A robot's carriage runs on flat steel rails, 160 mm wide and 25 thick, above the welded side beams of a 9 m floor track. This part joins rail and beam, one for each metre, so 1,080 are needed a year; beams are 5 m and 4 m long, left and right. Measured outward from the beam's inner face, the beam's top is 140 mm wide with a 10 mm wall, the rail lies from -40 to +120, and its M16 screws stand at +30, 200 mm apart. Pairs of rollers bear on the rail at -28, pressing down with up to 42 kN each or lifting with 33 kN each. The rail must lie straight although welding warps the beams.

Straightness after welding decides the making. The seat is S235 flat bar, welded to the beam first; then its face and a shoulder are milled in one set-up. The shoulder is 12 mm wide and stands 7 mm above the face at +120, so the rail is pushed against it and needs no aligning.

Two lifting rollers bring 66 kN at -28. The rail pries about its outer edge, so the screws see 66 x 148 / 90 = 109 kN, or about 54 kN on each of two. In the 10 mm beam wall alone the thread would shear at about 143 MPa, beyond S235's 136. The seat is therefore 13 mm thick and tapped in line with the wall, which gives 23 mm of thread and 62 MPa.

Five holes at 200 mm lie symmetrically in a length of 998 mm. The same piece, turned round, fits both sides and both beam lengths, with 2 mm between neighbours.

The part in build123d (millimetres):

```python
"""Rail seat."""

import math
from collections import namedtuple
from functools import cache
from build123d import *

Cut = namedtuple("Cut", "kind points out d depth inner", defaults=[0])  # a machined feature, see cutter()
LEAD_IN = 1
PITCH = {3: 0.5, 4: 0.7, 5: 0.8, 6: 1, 8: 1.25, 10: 1.5, 12: 1.75, 16: 2, 20: 2.5, 24: 3, 36: 1.5, 50: 1.5, 80: 2}
TAP_DRILL = {3: 2.5, 4: 3.3, 5: 4.2, 6: 5, 8: 6.8, 10: 8.5, 12: 10.2, 16: 14, 20: 17.5, 24: 21, 36: 34.5}
CLEAR = {3: 3.4, 4: 4.5, 5: 5.5, 6: 6.6, 8: 9, 10: 11, 12: 13.5, 16: 17.5, 20: 22, 24: 25}
SINK = {6: 13.44, 8: 17.92}  # ISO 10642 heads
BED_HALF = 600
BEAM = (140, 250, 10)  # box sections: width, height, wall
BED_INNER = BED_HALF - BEAM[0]
RAIL_SCREW_Y = 490
RAIL_SCREW_PITCH = 200
RAIL_SEAT = (1000, 120, 13)
RAIL_SHOULDER = (12, 20)
SIDES = {"+Z": ((0, 0, 1), (1, 0, 0)), "-Z": ((0, 0, -1), (1, 0, 0)), "+Y": ((0, 1, 0), (1, 0, 0)),
         "-Y": ((0, -1, 0), (1, 0, 0)), "+X": ((1, 0, 0), (0, 1, 0)), "-X": ((-1, 0, 0), (0, 1, 0))}
ORIGIN = (0, 0, 0)


def side(at, out):
    """The plane through a point that looks toward one side."""
    return Plane(at, x_dir=SIDES[out][1], z_dir=SIDES[out][0])


def spot(at, out="+Z", spin=0):
    return side(at, out).location * Rot(0, 0, spin)


def polar(radius, angle):
    return radius * math.cos(math.radians(angle)), radius * math.sin(math.radians(angle))


def outline(corners):
    """A polygon; a third number rounds that corner."""
    points, ends, arcs = [Vector(c[0], c[1]) for c in corners], [], []
    for k, corner in enumerate(corners):
        p = points[k]
        if len(corner) < 3:
            ends.append((p, p))
            continue
        a, b = (points[k - 1] - p).normalized(), (points[(k + 1) % len(points)] - p).normalized()
        half = math.acos(a.dot(b)) / 2
        ends.append((p + a * corner[2] / math.tan(half), p + b * corner[2] / math.tan(half)))
        arcs.append(Edge.make_three_point_arc(ends[-1][0], p + (a + b).normalized() * corner[2] * (1 / math.sin(half) - 1), ends[-1][1]))
    face = Face(Wire(arcs + [Edge.make_line(ends[k - 1][1], ends[k][0]) for k in range(len(ends))]))
    return face if face.normal_at().Z > 0 else -face


def band(circles, grow=0):
    """The outline that a band takes round circles."""
    circles = [(Vector(x, y), r + grow) for x, y, r in circles]
    normals = [math.degrees(math.atan2((q - p).Y, (q - p).X) - math.acos((r - s) / (q - p).length)) for (p, r), (q, s) in zip(circles, circles[1:] + circles[:1])]
    edges = []
    for k, (p, r) in enumerate(circles):
        a, b, (q, s) = normals[k - 1], normals[k], circles[(k + 1) % len(circles)]
        middle = a + (b - a) % 360 / 2 if r > 0 else a - (a - b) % 360 / 2
        edges += [Edge.make_three_point_arc(*(p + Vector(polar(r, t)) for t in (a, middle, b))), Edge.make_line(p + Vector(polar(r, b)), q + Vector(polar(s, b)))]
    return Face(Wire(edges))


def box_band(x0, x1, y0, y1, r):
    return [(x1 - r, y0 + r, r), (x1 - r, y1 - r, r), (x0 + r, y1 - r, r), (x0 + r, y0 + r, r)]


def slot_band(x_size, y_size):
    r = min(x_size, y_size) / 2
    return [(s * (x_size / 2 - r), s * (y_size / 2 - r), r) for s in (1, -1)]


def spun(corners, at=ORIGIN, out="+Z"):
    """A solid of revolution from (radius, height) corners."""
    return side(at, out).location * Solid.revolve(Plane.XZ * outline(corners), 360, Axis.Z)


def drill_profile(d, depth):
    return [(d / 2, -depth), (0, -depth - 0.3 * d)]


@cache
def cutter(kind, d, depth, inner):
    """What one feature takes away, from its face at z = 0.
    face, spigot, plane: stock above a round face, round a spigot, or above an oblong; bore: a seat with a lead-in; seat: a large one, finished to H7; recess: one without a lead-in;
    hole, ream, sink, tap: drilled holes; slot: a milled one, H7 in its width."""
    if kind == "plane":
        return Solid.extrude(band(box_band(-d[0] / 2, d[0] / 2, -d[1] / 2, d[1] / 2, inner / 2)), (0, 0, depth + 1))
    if kind == "slot":
        return Solid.extrude(band(slot_band(*d)), (0, 0, -depth))
    r = d / 2
    if kind in ("face", "spigot"):
        core = inner / 2 if kind == "spigot" else 0
        return spun([(core, 0), (r, 0), (r, depth), (core, depth)])
    if kind in ("bore", "seat"):
        return spun([(0, 0), (r + LEAD_IN, 0), (r, -LEAD_IN), (r, -depth), (0, -depth)])
    if kind == "recess":
        return spun([(0, 0), (r, 0), (r, -depth), (0, -depth)])
    if kind == "sink":
        return spun([(0, 0), (SINK[d] / 2, 0), (CLEAR[d] / 2, (CLEAR[d] - SINK[d]) / 2), *drill_profile(CLEAR[d], depth)])
    if kind == "tap":
        return spun([(0, 0), (r, 0), (r, -depth), (TAP_DRILL[d] / 2, -depth), *drill_profile(TAP_DRILL[d], depth + 2 * PITCH[d])])
    return spun([(0, 0), (r, 0), *drill_profile(d, depth)])


def machine(cuts):
    """Takes machined features off the part being built: faces, then seats, then holes."""
    batches = [[c for c in cuts if c.kind in kinds] for kinds in (("face", "spigot"), ("bore", "seat", "recess"), ("hole", "ream", "sink", "tap", "slot"))]
    for batch in filter(None, [[c] for c in cuts if c.kind == "plane"] + batches):
        add([spot(p, c.out) * cutter(c.kind, c.d, c.depth, c.inner) for c in batch for p in c.points], mode=Mode.SUBTRACT)


def plate(face, thickness, cuts=()):
    with BuildPart() as piece:
        extrude(face, thickness)
        machine(cuts)
    return piece.part


def rail_holes(length):
    return range(RAIL_SCREW_PITCH // 2, length, RAIL_SCREW_PITCH)


RAIL_SEAT_CUTS = [Cut("tap", [(x - RAIL_SEAT[0] / 2, RAIL_SCREW_Y - BED_INNER, RAIL_SEAT[2]) for x in rail_holes(RAIL_SEAT[0])], "+Z", 16, RAIL_SEAT[2] + 4)]


def stepped_bar(x0, x1, corners, cuts):
    """A bar along X from the (y, z) corners of its section."""
    return plate(Plane.YZ.offset(x0) * outline(corners), x1 - x0, cuts)


@cache
def make_rail_seat():
    (length, width, thickness), (ledge, top) = RAIL_SEAT, RAIL_SHOULDER
    return stepped_bar(1 - length / 2, length / 2 - 1, [(0, 0), (width + ledge, 0), (width + ledge, top), (width, top), (width, thickness), (0, thickness)], RAIL_SEAT_CUTS)


result = make_rail_seat()
```
